A plug-in power module locks itself into its bay and is freed by a thumb. Design the sprung catch. From the module's front lower left corner, in mm (x right, y back, z up), the right wall is at x 92 to 93.

It has two 3.1 holes at y 30.2, z 18.6 and 26.6, and two slots at y 5.7 to 16.8, z 14.2 to 17.4 and 27.8 to 31. The bay's windows lie outside these, with front edges at y 6.7 and sideways play of up to 0.8. The panel, at y 0 to 1, has an opening at x 85.8 to 92, z 13.3 to 31.2.

A plastic grip 4.3 thick will surround the free end, centred about y -21. It must clear a fitted mains plug, 17.5 thick and centred at x 68.8, yet be blocked by it. The inlet's flange reaches x 80.6, y -3.3.

Thumb force: 20 N at most. Locked pull: 200 N. 20,000 a year, indoors.

One leaf can be spring, catch and lever at once, so I make it from 0.6 mm extra-hard 301 strip in a progressive die. Bends have a 2.4 mm inside radius, four thicknesses, because hard strip cracks in tight ones.

Two barbs fold out through the wall's slots and stand 2.8 mm proud. Square fronts at y 7.5 catch the windows; ramps behind push the leaf in on entry. The free end steps left to x 79.9, beside the plug, and has two 3 mm holes to key the plastic.

The flexure is 15.5 mm long and tapers from 11.8 to 8.8 mm toward the barbs, as the bending moment falls. By hand calculation about 15 N at the grip draws the barbs in by 3 mm. At an estimated 15.5 N the leaf meets the panel opening's edge, with 15.5 x 47.7 / 0.708 = 1,040 MPa against a yield near 1,350. The 200 N locked pull puts 38 MPa of plain compression in the waist; the offset barbs need a test.

The fronts stand 0.8 mm behind the windows' edges at y 6.7, because the barbs tilt as they draw in, which swings their outer corners forward. Fronts at y 7 would tilt about 11 degrees and reach about y 7 - 0.73 + 0.18 = 6.45, 0.25 mm past the edges, and could jam on release. From y 7.5 they tilt about 12 degrees and reach about y 7.5 - 0.79 + 0.19 = 6.9, with about 0.2 mm to spare. In return the locked module has 0.8 mm of play along y.

The part in OpenSCAD (millimetres):

```openscad
// Latch spring.

$fn = 96;
eps = 0.01;

W = 93;
H = 40;
T = 1;                              // sheet
RIVET_HOLE = 3.1;
LEAF = 0.6;
LEAF_W = 13;
LATCH_Z = 22.6;
LEAF_R = 4 * LEAF;                  // wide bends for hard strip
// the flexure tapers from a rounded waist, for even stress
NECK_W = 10.1;
WAIST_W = 8.8;
FLEX_W = 11.8;
FLEX_Y = [11.5, 27];
ROOT_W = 17.4;
ROOT_Y = [28.5, 35];
LATCH_RIVETS = [for (k = [-1, 1]) [30.2, LATCH_Z + k * 4]];
// the barbs' corners swing forward 0.6 on release
BARB_Y = [7.5, 16];
BARB_OUT = 2.8;
BARB_UP = NECK_W / 2 + LEAF_R + LEAF / 2;
STEP_Y = -8.8;
THUMB_X = 79.9;
THUMB_Y = [-31, -10.3];

LEAF_X = W - T - LEAF / 2;
KEY_HOLES = [for (y = [-16, -23]) [y, LATCH_Z]];    // the thumb tab flows through them

y0 = BARB_Y[0];
y1 = BARB_Y[1];
tip = W + BARB_OUT;
half_t = LEAF / 2;
edge = [
    [0, LEAF_W / 2],
    [y0 - 1.8, LEAF_W / 2],
    [y0 - 1, NECK_W / 2],
    [FLEX_Y[0], NECK_W / 2],
    [FLEX_Y[0] + 1.2, WAIST_W / 2, 3],
    [FLEX_Y[1], FLEX_W / 2, 1],
    [ROOT_Y[0], ROOT_W / 2, 1],
    [ROOT_Y[1], ROOT_W / 2, 2]
];

function xy(c) = [c[0], c[1]];
function unit(v) = v / norm(v);

// Arc of radius r that rounds corner c between its neighbours p and n.
function arc(p, c, n, r) =
    let (
        a = unit(p - c),
        b = unit(n - c),
        turn = atan2(cross(-a, b), -a * b),
        centre = c + unit(a + b) * r / cos(turn / 2),
        from = c + a * r * tan(abs(turn) / 2) - centre,
        start = atan2(from[1], from[0]),
        steps = max(2, ceil($fn * abs(turn) / 360))
    )
    [for (i = [0 : steps])
        let (t = start + turn * i / steps)
        centre + r * [cos(t), sin(t)]];

// An outline from corners [u, v] or [u, v, radius].
module rounded(corners) {
    n = len(corners);
    polygon([
        for (i = [0 : n - 1])
            let (c = corners[i])
            each len(c) == 3
                ? arc(xy(corners[(i + n - 1) % n]), xy(c), xy(corners[(i + 1) % n]), c[2])
                : [c]
    ]);
}

// channel with wide bends, open towards +x
module channel() {
    outside = BARB_UP + half_t;
    inside = BARB_UP - half_t;
    translate([0, y1 + eps, LATCH_Z])
        rotate([90, 0, 0])
            linear_extrude(y1 - y0 + 2 * eps)
                rounded([
                    [tip + eps, -outside],
                    [LEAF_X - half_t, -outside, LEAF_R + LEAF],
                    [LEAF_X - half_t, outside, LEAF_R + LEAF],
                    [tip + eps, outside],
                    [tip + eps, inside],
                    [LEAF_X + half_t, inside, LEAF_R],
                    [LEAF_X + half_t, -inside, LEAF_R],
                    [tip + eps, -inside]
                ]);
}

// barbs: square in front, a ramp behind
module barbs() {
    difference() {
        intersection() {
            channel();
            linear_extrude(H)
                rounded([
                    [W - 5, y0],
                    [tip, y0, 0.3],
                    [tip, y0 + 0.7, 1],
                    [W + 1.8, FLEX_Y[0] + 0.2, 4],
                    [W - 0.1, y1],
                    [W - 5, y1]
                ]);
        }
        // frees the ramps
        translate([0, FLEX_Y[0], LATCH_Z - NECK_W / 2 - 0.8])
            cube([W, y1 - FLEX_Y[0] + eps, NECK_W + 1.6]);
    }
}

// stepped strip down to the thumb tab
module thumb() {
    translate([0, 0, LATCH_Z - LEAF_W / 2])
        linear_extrude(LEAF_W)
            rounded([
                [LEAF_X + half_t, eps],
                [LEAF_X + half_t, STEP_Y - half_t, LEAF_R + LEAF],
                [THUMB_X + half_t, STEP_Y - half_t, LEAF_R],
                [THUMB_X + half_t, THUMB_Y[0] + 2.5],
                [THUMB_X - half_t, THUMB_Y[0] + 2.5],
                [THUMB_X - half_t, STEP_Y + half_t, LEAF_R + LEAF],
                [LEAF_X - half_t, STEP_Y + half_t, LEAF_R],
                [LEAF_X - half_t, eps]
            ]);
}

// neck and root
module neck() {
    last = len(edge) - 1;
    translate([LEAF_X - half_t, 0, 0])
        rotate([90, 0, 90])
            linear_extrude(LEAF)
                difference() {
                    rounded([
                        for (k = [-1, 1], i = [0 : last])
                            let (c = edge[k < 0 ? i : last - i])
                            concat([c[0], LATCH_Z + k * c[1]], len(c) == 3 ? [c[2]] : [])
                    ]);
                    for (p = LATCH_RIVETS)
                        translate(p) circle(d = RIVET_HOLE);
                }
}

module key_holes() {
    for (p = KEY_HOLES)
        translate([THUMB_X - LEAF, p[0], p[1]])
            rotate([0, 90, 0])
                cylinder(r = 1.5, h = 2 * LEAF);
}

difference() {
    union() {
        barbs();
        thumb();
        neck();
    }
    key_holes();
}
```
